An underwater thruster needs a propeller that pushes 167 N at 3,000 rpm with 2.2 N·m, and also works in reverse.

- Datum: hub face on the motor side; outlet positive.
- Duct: straight throat of 114 bore, from 3.4 to 43.
- Shaft: 7.98 across; a cross pin 3 × 14 at 4.5 gives the drive.
- Motor side: a shim 14 × 8 × 1 lies between hub and shaft sleeve, whose end is at 0.
- Outlet side: an M8 washer, 16 across and 1.6 thick, under a streamlined nut 21 across, whose seat is at 30.2.
- Clamp force: 1.6 kN.
- Worst case: one blade tip is stopped at 4 N·m by a force straight against its rotation.
- Sea water, with stainless steel shaft parts.
- 300 a year.

A tip gap of 1 mm in the throat gives 112 across. Three broad blades with a pitch of 126 would advance 6.3 m/s at 3,000 rpm, ahead of the 4 m/s jet that the thrust asks for. The sections are symmetric lenses, so reverse works with the same blade shape.

If one tip jams, 4000 / 56 = 71 N bends that blade. At the root, 4.2 thick with a 3 mm fillet, this makes about 69 MPa. Aluminium 6061 bears that and stays stiff enough for the small gap; thickness falls to about 1.2 at the tip.

At 300 a year I mill it from turned bar, from both sides, and need no mould. The hub is 21 across to run into the nut. A slot 3.1 wide, open to the motor side, drops over the pin. Shim and washer are sunk in recesses. The bore is cut at 8.03, because anodising closes it to 8.00.

The model, in FreeCAD:

```python
"""Propeller."""

import math
import FreeCAD as App
import Part
from FreeCAD import Vector

LEAD_IN = 0.3
COAT = 0.03  # hard anodising, of which half grows outward; it covers all aluminium that the sea reaches, and sizes are those before it
HUB_D, HUB_Z, HUB_L = 21, 110, 30
PROP_D = 112
BLADES = 3
BLADE_Z = 124
BLADE_PITCH = 126
EDGE_R, ROOT_R = 0.35, 3
BLADE_ROWS = [(HUB_D / 2 + ROOT_R, 32, 4.2), (20, 30.8, 3.6), (27, 29, 3.1), (34, 27, 2.6), (41, 24.9, 2.2), (47, 23, 1.8), (51.5, 21.5, 1.5), (54.5, 20.2, 1.3), (56.5, 18.4, 1.2)]
PROP_BORE = 8 + COAT
PIN_SLOT_W, PIN_SLOT_L, PIN_SLOT_DEPTH = 3.1, 17.2, 6.6
SHIM_T = 1
SHIM_SEAT_D = 14.5
WASHER_T = 1.6
WASHER_SEAT_D = 16.5
WASHER_PROUD = 0.2
NUT_Z = HUB_Z + HUB_L + WASHER_PROUD
ORIGIN, UP = Vector(0, 0, 0), Vector(0, 0, 1)


def sin(degrees):
    return math.sin(math.radians(degrees))


def cos(degrees):
    return math.cos(math.radians(degrees))


def section(base, *corners):
    """A half section through corners (diameter, height); a third number chamfers that corner."""
    spots = [Vector(c[0] / 2, 0, c[1] - base) for c in corners]
    points = []
    for k, c in enumerate(corners):
        if len(c) == 3:
            for neighbour in (spots[k - 1], spots[(k + 1) % len(spots)]):
                points.append(spots[k] + (neighbour - spots[k]).normalize() * c[2])
        else:
            points.append(spots[k])
    return Part.Face(Part.makePolygon(points + points[:1]))


def blade_section(radius, half_angle, thickness, swell=0, flat_x=None):
    """A lens with round edges, wound on the cylinder of that radius along the pitch helix; swell widens it all round, for the root's fillet; flat_x projects it along X onto the plane at that x."""
    climb = math.atan2(BLADE_PITCH, 2 * math.pi * radius)
    reach = math.radians(half_angle) * radius / math.cos(climb) - EDGE_R
    taper = 2 * math.atan2(thickness / 2 - EDGE_R, reach)
    crown, nose = reach / math.sin(taper), EDGE_R + swell

    def wound(along, across):
        turn = (along * math.cos(climb) - across * math.sin(climb)) / radius
        x = radius * math.cos(turn) if flat_x is None else flat_x
        return Vector(x, radius * math.sin(turn), BLADE_Z - HUB_Z + along * math.sin(climb) + across * math.cos(climb))

    steps = [k / 4 - 1 for k in range(9)]
    flank = [((crown + nose) * math.sin(taper * u), (crown + nose) * math.cos(taper * u) - crown * math.cos(taper)) for u in steps]
    edge = [(reach + nose * math.cos((math.pi / 2 - taper) * u), -nose * math.sin((math.pi / 2 - taper) * u)) for u in steps]
    edges = []
    for side in (1, -1):
        for run in (flank, edge):
            spline = Part.BSplineCurve()
            spline.interpolate(Points=[wound(side * a, side * b) for a, b in run], Parameters=steps)
            edges.append(spline.toShape())
    return Part.Wire(edges)


def blade():
    """One blade along +X, from inside the hub to just past the tip."""
    root_r, half_angle, thickness = BLADE_ROWS[0]
    fillet_rows = [(root_r - ROOT_R * sin(a), ROOT_R * (1 - cos(a))) for a in (65, 49, 33, 16, 0)]
    root = [blade_section(r, half_angle, thickness, swell) for r, swell in fillet_rows]
    sunk_row = (fillet_rows[0][0] - cos(65), half_angle, thickness, fillet_rows[0][1] + sin(65))
    sunk = blade_section(*sunk_row)
    span = [root[-1], *(blade_section(*row) for row in BLADE_ROWS[1:])]
    skin = Part.makeLoft([sunk, *root], False, False, False, 8).Faces + Part.makeLoft(span, False, False, False, 8).Faces
    # both ends run on straight to a flat face, one within the hub's wall and one beyond the tip
    inner = blade_section(*sunk_row, flat_x=6.5)
    outer = blade_section(*BLADE_ROWS[-1], flat_x=PROP_D / 2 + 2)
    for end, flat in ((sunk, inner), (span[-1], outer)):
        skin += Part.makeLoft([end, flat], False, True).Faces
        skin.append(Part.Face(flat))
    sewn = Part.makeCompound(skin)
    sewn.sewShape()
    return Part.makeSolid(Part.makeShell(sewn.Faces))


def hub_section():
    seat_z = NUT_Z - WASHER_T
    return section(
        HUB_Z, (PROP_BORE, HUB_Z + SHIM_T, LEAD_IN), (SHIM_SEAT_D, HUB_Z + SHIM_T), (SHIM_SEAT_D, HUB_Z), (HUB_D, HUB_Z, 0.2),
        (HUB_D, HUB_Z + HUB_L, 0.2), (WASHER_SEAT_D, HUB_Z + HUB_L), (WASHER_SEAT_D, seat_z), (PROP_BORE, seat_z),
    )


def pin_slot():
    r = PIN_SLOT_W / 2
    c = PIN_SLOT_L / 2 - r
    outline = Part.Wire([
        Part.LineSegment(Vector(-c, -r, 0), Vector(c, -r, 0)).toShape(),
        Part.Arc(Vector(c, -r, 0), Vector(c + r, 0, 0), Vector(c, r, 0)).toShape(),
        Part.LineSegment(Vector(c, r, 0), Vector(-c, r, 0)).toShape(),
        Part.Arc(Vector(-c, r, 0), Vector(-c - r, 0, 0), Vector(-c, -r, 0)).toShape(),
    ])
    return Part.Face(outline).extrude(Vector(0, 0, PIN_SLOT_DEPTH))


# the cylinder's seam is turned away from the blade, to keep the tip in one face
envelope = Part.makeCylinder(PROP_D / 2, HUB_L).rotated(ORIGIN, UP, 180)
trimmed = blade().common(envelope)
blades = [trimmed.rotated(ORIGIN, UP, k * 360 / BLADES) for k in range(BLADES)]
hub = hub_section().revolve(ORIGIN, UP, 360)
propeller = hub.multiFuse(blades).cut(pin_slot())

result = propeller
Part.show(result)
```
